A user sets the oil rate of an air lubricator by turning this needle through four turns, from shut to 2 mm open, in a 2 mm orifice 3 mm long, at up to 15 bar. Measured up from the orifice's edge, its holder has an M4 x 0.5 thread from 0.9 to 6.3 mm and a 5 mm bore above that for a 3 x 1.2 mm O-ring; a rim 0.5 mm thick with a 3.8 mm opening, rolled in at 11.7 mm once the needle is in place, must stop it at full lift. A ring-shaped knob with a 6.96 mm bore, 4.4 mm high, is pressed on hot with its underside at 11.8 mm when shut; the parts work in mineral oil at 0 to 45 °C, and 50,000 a year are wanted.

Fine control comes from a slender pin. It tapers from 1.99 to 1.88 mm over 2.2 mm, about 3°, so four turns open only π/4 × (2² − 1.89²) = 0.34 mm². Behind the pin a 45° cone closes on the orifice's edge and is the lower stop.

All of it is concentric, so it is turned from C360 brass bar, which cuts cleanly at these small diameters. The thread is 3.5 mm long and still has five turns engaged at full lift.

The 4.9 mm shank guides the needle in the 5 mm bore. Its groove has a 3.1 mm root, which leaves 0.95 mm for the 1.2 mm cord. The shank's upper shoulder lies 2 mm below the rolled rim when shut and meets it at full lift, so the needle can't be screwed out under pressure. Above it a 3.5 mm neck, 3 mm long, gives room for the 2 mm lift and the 0.5 mm rim, with 0.5 mm over. The 7 mm head carries the knob. A knob pressed on hot keeps too little grip on a smooth head to turn the needle, so a straight knurl of 0.5 mm pitch, with 44 teeth, is rolled on the 7 mm diameter for the hot plastic to flow into. Rolling raises the crests to 7.25 mm, and they sink 0.145 mm into the wall of the knob's 6.96 mm bore.

The model, in CadQuery:

```python
"""Needle. Z points up, away from the orifice; Z = 0 is the knob's underside, 11.8 mm above the orifice's edge when shut.

INSERT_Z and NEEDLE_Z are the heights of the holder's and the needle's origins in the lubricator, with the needle
NEEDLE_OPEN from shut; ORIFICE_Z and ROLLED_Z count from the holder's origin.
"""

import cadquery as cq

EDGE = 0.3
FINE_GLAND = 0.95
FINE_GROOVE = 1.6
INSERT_Z = 40
NEEDLE_BORE = 5
NEEDLE_BORE_L = 5.2
ROLLED_Z = 12.2
ORIFICE_Z = 0.5
PIN_D = 1.99
PIN_TIP_D = 1.88
PIN_L = 2.2
NEEDLE_THREAD = 4
NEEDLE_OPEN = 0.1
NEEDLE_TRAVEL = 2
NEEDLE_SEAL_AT = 3.7
NEEDLE_Z = 52.4
KNURL_PITCH = 0.5
KNURL_TEETH = 44
NEEDLE_HEAD_D = 7 + KNURL_PITCH / 2  # over the knurl, whose crests rise as it is rolled on 7 mm
NEEDLE_HEAD_H = 4.8
NEEDLE_SHANK_D = 4.9
NEEDLE_NECK_D = 3.5
NEEDLE_NECK_L = 3
NEEDLE_THREAD_FROM = -10
NEEDLE_THREAD_TO = -6.5
NEEDLE_SHOULDER = INSERT_Z + ROLLED_Z - NEEDLE_TRAVEL + NEEDLE_OPEN - NEEDLE_Z
NEEDLE_RELIEF = (3.3, (NEEDLE_THREAD_TO - NEEDLE_BORE_L) / 2, 1.3)  # diameter, middle and width
NEEDLE_NECK = (NEEDLE_NECK_D, NEEDLE_SHOULDER + NEEDLE_NECK_L / 2, NEEDLE_NECK_L)


def revolved(profile):
    """Revolves (radius, height) points about the Z axis."""
    return cq.Workplane("XZ").polyline(profile).close().revolve(360, (0, 0, 0), (0, 1, 0))


def grooved(d, root_d, middle, width):
    """The four corners of a groove, rising."""
    low, high = middle - width / 2, middle + width / 2
    return [(d / 2, low), (root_d / 2, low), (root_d / 2, high), (d / 2, high)]


def needle_profile():
    """From the point to the underside of the head; the pin meters, and the cone behind it shuts on the orifice's edge."""
    seat, shank, r, stem = INSERT_Z + ORIFICE_Z + NEEDLE_OPEN - NEEDLE_Z, NEEDLE_SHANK_D / 2, NEEDLE_THREAD / 2, PIN_D / 2 + EDGE
    return [(PIN_TIP_D / 2, seat - PIN_L), (PIN_D / 2, seat), (stem, seat + EDGE), (stem, NEEDLE_THREAD_FROM), (r - EDGE, NEEDLE_THREAD_FROM),
            (r, NEEDLE_THREAD_FROM + EDGE), (r, -NEEDLE_BORE_L), (shank, -NEEDLE_BORE_L), (shank, NEEDLE_SHOULDER + NEEDLE_NECK_L), (NEEDLE_HEAD_D / 2, NEEDLE_SHOULDER + NEEDLE_NECK_L)]


profile, head = needle_profile(), NEEDLE_HEAD_D / 2
needle = revolved([(0, profile[0][1]), *profile, (head, NEEDLE_HEAD_H - EDGE), (head - EDGE, NEEDLE_HEAD_H), (0, NEEDLE_HEAD_H)])
needle = needle.cut(revolved(grooved(NEEDLE_BORE, NEEDLE_BORE - 2 * FINE_GLAND, -NEEDLE_SEAL_AT, FINE_GROOVE)))
for groove in (NEEDLE_RELIEF, NEEDLE_NECK):
    needle = needle.cut(revolved(grooved(NEEDLE_BORE, *groove)))
# The knurl that the hot knob flows into: square bars, set on edge round the head, cut its grooves
needle = needle.cut(cq.Workplane("XY").polarArray(head, 0, 360, KNURL_TEETH).polygon(4, KNURL_PITCH).extrude(NEEDLE_HEAD_H))

result = needle
```
